This part carries a shell mill in a size 40 spindle at up to 15,000 rpm, true to 0.01 mm, under 200 N m and 3 kN sideways; 5,000 a year. From the gauge line, cutter side positive, it meets a 7:24 socket (44.45 mm at 0, back to −68.25), a 5/8-11 stud at the rear, a gripper on a 63.5 mm flange (3.2 to 19.05, 60 degree groove at 11.1) that needs 44.45 mm or less across up to 35, and lugs in 16.3 mm slots with floors 24.9 (with a 10 x 4.5 mm chip) and 22.5 off axis. The 25.4 mm bore cutter seats at 44.45, clamped with 25 kN by a 1/2-20 screw reaching up to 25 mm into the nose. Two 9.5 x 11 mm keys, their edges chamfered 0.6 mm, 24 off axis across the slots, sink 4.6 mm and take M4 screws. Coolant at 70 bar enters through the stud or at two flange points on a 54 mm circle, 110 and 290 degrees from the chip. Sealed M4 x 4 mm set screws shut these two points when the stud feeds.

The taper must resist wear while the core stays tough, so I use 20MnCr5, case hardened to 58 HRC with threads and ball seats kept soft. A forged blank saves most at the slim taper; turning, milling and grinding follow. A 60 degree centre seat at each end lets taper, pilot and collar face be ground in one holding, which the 0.01 mm needs.

The neck is 41.5 mm across, inside the gripper's limit. The 60 mm collar runs from 35 to 44.45 mm, which leaves 4.85 mm of thread under each key slot. Reliefs at the slots' inner corners, and floor radii of 0.5 mm that the keys' 0.6 mm chamfers clear, let the keys seat. The pilot is 25.39 by 17 mm, with a 24.6 mm relief at its root for the wheel.

Flange coolant enters by 45 degree inlets and 3 mm radial drillings, whose mouths in the groove are shut by staked 1/8 in balls. The model shows the mouths after staking, with a 2.7 mm lip; they are first reamed open to 3.145 mm, so that the balls can be pressed in. Four shallow holes in the flange's back, with the chip pocket, offset the unequal slots.

The model, in build123d:

```python
"""Body."""

from math import radians, sqrt, tan
from build123d import *

GAUGE_D, TAPER, TAPER_L = 44.45, 7 / 24, 68.25
TAPER_END = 0.5  # the cone runs on past the gauge line
RUNOUT_D, RUNOUT_Z = 43.8, 1.8  # wheel run-out behind the flange
FLANGE_D, FLANGE_BACK, FLANGE_FRONT = 63.5, 3.2, 19.05
GROOVE_Z, GROOVE_W, GROOVE_ANGLE, ROOT_D, ROOT_W = 11.1, 7.05, 60, 56.3, 3.8
ROOT_R, GROOVE_EDGE = 0.5, 0.25
SLOT_W, HIGH_FLOOR, LOW_FLOOR, SLOT_R, SLOT_CHAMFER = 16.3, 24.9, 22.5, 1, 0.5
DIP_R, DIP_FLAT = 1.6, 1.6  # the U-shaped chamfer where the groove ends in a slot's wall
CHIP_D, CHIP_DEPTH = 10, 4.6  # DIN 69873 data chip pocket, its depth
STUD_D = 15.875
STUD_CORE = 13.5
STUD_DEPTH = 36
STUD_SEAT_D, STUD_SEAT_DEPTH = 16.5, 5
CENTRE_ANGLE, TAIL_CENTRE_D, NOSE_CENTRE_D = 60, 18.5, 15.5  # seats for the grinder's centres
NECK_D, COLLAR_D, COLLAR_BACK, FACE_Z = 41.5, 60, 35, 44.45
PILOT_D, PILOT_L = 25.39, 17  # 1 in, h6
RELIEF_D, RELIEF_L, RELIEF_RAMP, RELIEF_R = 24.6, 2.2, 0.5, 0.6  # undercut at the pilot's root
DISH_D, DISH_ANGLE = 30, 5  # it sinks 0.2 into the face; its run-out is as flat as the insert's lead
ARBOR_D = 12.7
ARBOR_CORE = 11.5
ARBOR_DEPTH = 30
ARBOR_SEAT_D, ARBOR_SEAT_DEPTH = 13.2, 3.5  # keeps the thread's start off the centre seat
EDGE, CHAMFER, FILLET = 0.4, 0.8, 0.8
KEY_W = 9.5
KEY_L = 11
KEY_PLAY = 0.1
KEY_AT, KEY_SUNK, KEY_FLOOR_R = 24, 4.6, 0.5
CORNER_D, CORNER_SPAN = 3, 11.8  # corner relief across the slot's inner end
M4_D = 4
M4_CORE = 3.3
CROSS_ANGLE, BALL_D, BALL_SUNK = 110, 3.175, 0.1
MOUTH_D, MOUTH_DEPTH = 3.7, 0.2
STAKE_DEPTH, LIP_D = 0.6, 2.7  # a ring punch sinks the mouth and closes a lip over the ball
SEAT_D, SEAT_DEPTH = BALL_D - 0.03, 2.25  # reamed and kept soft; the ball is pressed down to the step
CROSS_D, CROSS_DEPTH = 3, 23
INLET_CIRCLE, INLET_SLANT, INLET_DEPTH, INLET_THREAD = 54, 45, 10.5, 7.4  # form B inlets
SPOT_D, SPOT_DEPTH = 4.2, 2.2  # a square start for drill, tap and screw
BALANCE_D, BALANCE_DEPTH, BALANCE_CIRCLE, BALANCE_ANGLES = 5.5, 3, 52, (-51, -33, 33, 51)  # offset the unequal slots
DRILL_POINT = 118
NOSE_Z = FACE_Z + PILOT_L
KEY_FLOOR, KEY_SLOT_W = FACE_Z - KEY_SUNK, KEY_W + KEY_PLAY
BALL_DEPTH = BALL_SUNK + BALL_D / 2
FLANK_D = FLANGE_D - (GROOVE_W - ROOT_W) / tan(radians(GROOVE_ANGLE / 2))
SLOT_MOUTH = sqrt(FLANGE_D**2 - SLOT_W**2) / 2 - SLOT_CHAMFER
DIP_FOOT = sqrt(ROOT_D**2 - SLOT_W**2) / 2 - SLOT_CHAMFER + DIP_R
DIP = [(x, GROOVE_Z + side * (DIP_FLAT / 2 + (x - DIP_FOOT) * tan(radians(GROOVE_ANGLE / 2))))
       for x, side in ((FLANGE_D / 2, -1), (DIP_FOOT, -1), (DIP_FOOT, 1), (FLANGE_D / 2, 1))]
KEY_SEATS = [Rot(Z=a) * Pos(0, KEY_AT, KEY_FLOOR) for a in (0, 180)]
CROSSINGS = [Rot(Z=CROSS_ANGLE + a) * Pos(ROOT_D / 2, 0, GROOVE_Z) * Rot(Y=90) for a in (0, 180)]
INLETS = [Rot(Z=CROSS_ANGLE + a) * Pos(INLET_CIRCLE / 2, 0, FLANGE_BACK) * Rot(Y=180 - INLET_SLANT) for a in (0, 180)]
BALANCERS = [Rot(Z=a) * Pos(BALANCE_CIRCLE / 2, 0, FLANGE_BACK) * Rot(Y=180) for a in BALANCE_ANGLES]


def taper_r(z):
    return (GAUGE_D + TAPER * z) / 2


def dish_z(d):
    return FACE_Z - (DISH_D - d) / 2 * tan(radians(DISH_ANGLE))


def point_length(d):
    return d / 2 / tan(radians(DRILL_POINT / 2))


def drilling(d, depth):
    """A drilled hole with its point, from z = 0 downward."""
    with BuildPart() as hole:
        with BuildSketch(Plane.XZ):
            Polygon((0, 0), (0, -depth - point_length(d)), (d / 2, -depth), (d / 2, 0), align=None)
        revolve(axis=Axis.Z)
    return hole.part


def corners(sketch, *points):
    return [sketch.vertices().sort_by_distance(point)[0] for point in points]


def drive_slot(floor):
    """The room of one drive slot, on +x, chamfered at the rim, the front and the groove."""
    rim, wall = FLANGE_D / 2, SLOT_W / 2
    with BuildPart() as room:
        with BuildSketch(Plane.XZ.offset(wall)):
            Polygon(*DIP[::-1], align=None)
            offset(amount=DIP_R)
        extrude(amount=2 * SLOT_CHAMFER, taper=45)
        mirror(about=Plane.XZ)
        with BuildSketch(Plane.XY.offset(FLANGE_FRONT - EDGE)) as slot:
            Polygon((floor, 0), (rim, 0), (rim, wall + rim - SLOT_MOUTH), (SLOT_MOUTH, wall), (floor, wall), align=None)
            fillet(corners(slot, (floor, wall)), SLOT_R)
            mirror(about=Plane.XZ)
        extrude(amount=FLANGE_BACK + EDGE - FLANGE_FRONT)
        extrude(slot.sketch, EDGE, taper=-45)
    return room.part


def key_slot():
    """The room for one key, about its screw, with the floor at z = 0."""
    with BuildPart() as room:
        with BuildSketch(), Locations((0, -KEY_L / 2)):
            SlotOverall(CORNER_SPAN, CORNER_D, align=(Align.CENTER, Align.MIN))
        extrude(amount=KEY_SUNK)
        fillet(room.edges().group_by(Axis.Z)[0], KEY_FLOOR_R)
        with BuildSketch(Plane.XZ.offset((KEY_L - CORNER_D) / 2)) as channel:
            Rectangle(KEY_SLOT_W, KEY_SUNK, align=(Align.CENTER, Align.MIN))
            fillet(channel.vertices().group_by(Axis.Y)[0], KEY_FLOOR_R)
        extrude(amount=-KEY_L)
    return room.part


def plug_hole(staked):
    """One cross drilling with its ball seat, from the groove's root at z = 0 downward."""
    top = (Align.CENTER, Align.CENTER, Align.MAX)
    with BuildPart() as room:
        with Locations((0, 0, ROOT_R)):
            if staked:
                Cylinder(MOUTH_D / 2, ROOT_R + STAKE_DEPTH, align=top)
                Cylinder(LIP_D / 2, ROOT_R + BALL_DEPTH, align=top)
            else:
                add(drilling(MOUTH_D, ROOT_R + MOUTH_DEPTH))
                Cylinder(SEAT_D / 2, ROOT_R + BALL_DEPTH, align=top)
        with Locations((0, 0, -BALL_DEPTH)):
            Cylinder(SEAT_D / 2, SEAT_DEPTH - BALL_DEPTH, align=top)
            add(drilling(CROSS_D, CROSS_DEPTH - BALL_DEPTH))
            Sphere(SEAT_D / 2, arc_size1=0, align=(Align.CENTER, Align.CENTER, Align.MIN))
    return room.part


staked = True  # the mouths once the balls are in; False gives them as machined, open for the balls

flange, collar, pilot, neck = FLANGE_D / 2, COLLAR_D / 2, PILOT_D / 2, NECK_D / 2
small_end, relief = (taper_r(-TAPER_L), -TAPER_L), (RELIEF_D / 2, dish_z(RELIEF_D))
mouths = [(flange, GROOVE_Z + side * GROOVE_W / 2) for side in (-1, 1)]
roots = [(ROOT_D / 2, GROOVE_Z + side * ROOT_W / 2) for side in (-1, 1)]
with BuildPart() as body:
    with BuildSketch(Plane.XZ) as half:
        Polygon(
            (0, -TAPER_L), small_end, (taper_r(TAPER_END), TAPER_END),
            (RUNOUT_D / 2, RUNOUT_Z), (RUNOUT_D / 2, FLANGE_BACK), (flange, FLANGE_BACK),
            mouths[0], (FLANK_D / 2, GROOVE_Z - ROOT_W / 2), *roots, (FLANK_D / 2, GROOVE_Z + ROOT_W / 2), mouths[1],
            (flange, FLANGE_FRONT), (neck, FLANGE_FRONT), (neck, COLLAR_BACK), (collar, COLLAR_BACK), (collar, FACE_Z),
            (DISH_D / 2, FACE_Z), relief, (RELIEF_D / 2, FACE_Z + RELIEF_L - RELIEF_RAMP), (pilot, FACE_Z + RELIEF_L),
            (pilot, NOSE_Z), (0, NOSE_Z), align=None)
        fillet(corners(half, (RUNOUT_D / 2, FLANGE_BACK), (neck, FLANGE_FRONT), (neck, COLLAR_BACK)), FILLET)
        fillet(corners(half, relief), RELIEF_R)
        fillet(corners(half, *roots), ROOT_R)
        chamfer(corners(half, *mouths), GROOVE_EDGE)
        chamfer(corners(half, (flange, FLANGE_BACK), (flange, FLANGE_FRONT), (collar, FACE_Z), (collar, COLLAR_BACK)), EDGE)
        chamfer(corners(half, small_end, (pilot, NOSE_Z)), CHAMFER)
    revolve(axis=Axis.Z)

    # Through bore with a centre seat at each end: stud thread behind, arbor thread in front
    with Locations(Pos(Z=-TAPER_L) * Rot(Y=180)):
        CounterSinkHole(STUD_SEAT_D / 2, TAIL_CENTRE_D / 2, STUD_SEAT_DEPTH, CENTRE_ANGLE)
        Hole(STUD_D / 2, STUD_DEPTH)
        add(drilling(STUD_CORE, TAPER_L), mode=Mode.SUBTRACT)
    with Locations((0, 0, NOSE_Z)):
        CounterSinkHole(ARBOR_SEAT_D / 2, NOSE_CENTRE_D / 2, ARBOR_SEAT_DEPTH, CENTRE_ANGLE)
        Hole(ARBOR_D / 2, ARBOR_DEPTH)
        Hole(ARBOR_CORE / 2, NOSE_Z)

    # Drive slots with chamfered mouths, and the chip pocket
    add(drive_slot(HIGH_FLOOR), mode=Mode.SUBTRACT)
    add(Rot(Z=180) * drive_slot(LOW_FLOOR), mode=Mode.SUBTRACT)
    with Locations(Pos(HIGH_FLOOR, 0, GROOVE_Z) * Rot(Y=90)):
        Hole(CHIP_D / 2, CHIP_DEPTH)
    chamfer(body.edges(Select.LAST).filter_by(GeomType.CIRCLE).sort_by(Axis.X)[-1], SLOT_CHAMFER)

    # Key slots, open to the rim, each with a tapped hole through the collar
    with Locations(*KEY_SEATS):
        add(key_slot(), mode=Mode.SUBTRACT)
        Hole(M4_D / 2, KEY_FLOOR - COLLAR_BACK)

    with Locations(*CROSSINGS):
        add(plug_hole(staked), mode=Mode.SUBTRACT)
    with Locations(*INLETS):
        add(drilling(M4_CORE, INLET_DEPTH), mode=Mode.SUBTRACT)
        CounterBoreHole(M4_D / 2, SPOT_D / 2, SPOT_DEPTH, INLET_THREAD)
    with Locations(*BALANCERS):
        add(drilling(BALANCE_D, BALANCE_DEPTH), mode=Mode.SUBTRACT)

result = body.part
```
